Design the rear half of a drone's small camera housing, which the user tilts by hand from level to 90° down. All sizes are from the middle of the tilt axis. The front half meets it in the plane of the axis, with an 18.6 × 13.6 mm outline of 2.4 mm corners and 1.4 mm holes at (±7, ±4.5). Fixed stubs 4.6 mm in diameter enter from both sides to 8.2 mm from the middle, then go on 3.2 mm thick to 6.95 mm; friction rings sit on these ends at 7.55 mm, needing a 4.8 mm bore. A fixed bridge passes 7.7 mm above the axis, from 4 mm in front to 8 mm behind, and should stop the downward tilt; a notch right through its height, 7.6 mm wide at the rear edge, runs in to 0.5 mm behind the axis; a flat camera lead, 6.6 × 0.3 mm, must leave toward the rear and stay free throughout.

Since the housing turns under a bridge 7.7 mm above its axis, its back is a drum of 6.75 mm radius. That clears the bridge by 0.95 mm at every angle. It is an ABS injection moulding with 1.1 mm walls, drawn along the lens axis, so nothing in it needs a slide. The pad that stops the tilt starts 3.9 mm behind the axis, just inside the drum's surface; from 4.2 mm its lower edge would hang 0.3 mm clear of the drum, an undercut that this mould couldn't release.

Cheeks at both sides carry half of each 4.8 mm stub seat. The other half is in the front, so the housing closes round the stubs and squeezes the friction rings. Four 1.3 mm pegs enter the front half and line the two up for gluing. Solid cheeks would be about 3.5 mm thick beside 1.1 mm walls, so they would sink and pull the seats out of round. Each is therefore cored from behind by a pocket 6.8 to 8.1 mm from the middle, up to 5 mm above and below the axis, that leaves 1.1 mm round the seat and behind the joint. The rims above and below the pocket stay up to 1.7 mm thick, but lie clear of the seat.

A small pad on the back reaches out to 7.7 mm and meets the bridge when the camera looks straight down. The lead leaves by a 7.6 × 1.6 mm slot set 2.8 mm below the axis. At full tilt the slot therefore opens under the bridge's notch, 1.5 mm behind the notch's front end, and the lead clears the bridge.

CAD program (CadQuery, mm):

```python
"""Camera back."""

from math import radians, tan
import cadquery as cq

PLAY = 0.1
DRAFT = 1.0
RIB_DRAFT = 0.6
ARM_WALL = 1.1
HEAD_W = 18.6
HEAD_H = 13.6
HEAD_R = 2.4
BRIDGE_Z = 7.7
STUB_D = 4.6
RING_X = 7.55
CHEEK_X = 5.6
CORE_X, CORE_Z = (6.8, 8.1), 5
HEAD_PEG_D, HEAD_PEGS = 1.3, [(x, z) for x in (-7, 7) for z in (-4.5, 4.5)]
LEAD_DROP = 2.8
FLEX_WAY = 7.6
FLEX_SLOT = 1.6


def rise(run, angle):
    return abs(run) * tan(radians(angle))


def stub_seats():
    """Seats for the fixed stubs and their friction rings, half in each half of the housing"""
    start = RING_X - 0.7
    return (
        cq.Workplane("YZ", origin=(start, 0, 0))
        .circle(STUB_D / 2 + PLAY)
        .extrude(HEAD_W - start)
        .mirror("YZ", union=True)
    )


def head_back(wall=0.0):
    inset = wall - rise(2 * wall, DRAFT)
    head = (
        cq.Sketch()
        .rect(HEAD_H - 2 * inset, HEAD_W - 2 * inset)
        .vertices()
        .fillet(HEAD_R - inset)
    )
    drum = cq.Workplane("YZ").circle((HEAD_H - 0.1) / 2 - wall).extrude(HEAD_W, both=True)
    return (
        cq.Workplane("ZX", origin=(0, -2 * wall, 0))
        .placeSketch(head)
        .extrude(HEAD_H + 2 * wall, taper=DRAFT)
        .intersect(drum)
    )


# cheeks that carry the pegs and the seats of the stubs
cheek_mid = (CHEEK_X + HEAD_W) / 2
cheeks = (
    cq.Workplane("XZ", origin=(0, HEAD_H, 0))
    .pushPoints([(-cheek_mid, 0), (cheek_mid, 0)])
    .rect(HEAD_W - CHEEK_X, 2 * HEAD_H)
    .extrude(HEAD_H, taper=RIB_DRAFT)
    .intersect(head_back(0.5))
)

# pockets from behind core the cheeks, and leave a wall round the seats and behind the joint
core_mid = sum(CORE_X) / 2
pockets = (
    cq.Workplane("XZ", origin=(0, HEAD_H / 2, 0))
    .pushPoints([(-core_mid, 0), (core_mid, 0)])
    .rect(CORE_X[1] - CORE_X[0], 2 * CORE_Z)
    .extrude(HEAD_H / 2 - ARM_WALL, taper=RIB_DRAFT)
    .cut(cq.Workplane("YZ").circle(STUB_D / 2 + PLAY + ARM_WALL).extrude(HEAD_W, both=True))
)

pegs = (
    cq.Workplane("XZ", origin=(0, 0.5, 0))
    .pushPoints(HEAD_PEGS)
    .circle(HEAD_PEG_D / 2)
    .extrude(0.5 + 2.4)
)

# the stop for looking straight down; it starts within the drum's wall
stop = (
    cq.Workplane("ZX", origin=(0, 3.9, 0))
    .moveTo(-4.8, -5)
    .rect(1.4, 2)
    .extrude(BRIDGE_Z - 3.9, taper=RIB_DRAFT)
)

# low, so that the lead clears the bridge at full tilt
flex_slot = (
    cq.Workplane("XY")
    .box(FLEX_WAY, HEAD_H - 3, FLEX_SLOT)
    .edges("|Y")
    .fillet(0.5)
    .translate((0, (HEAD_H + 3) / 2, -LEAD_DROP))
)

result = (
    head_back()
    .cut(head_back(ARM_WALL))
    .union(cheeks)
    .cut(pockets)
    .cut(stub_seats())
    .union(pegs)
    .union(stop)
    .cut(flex_slot)
)
```
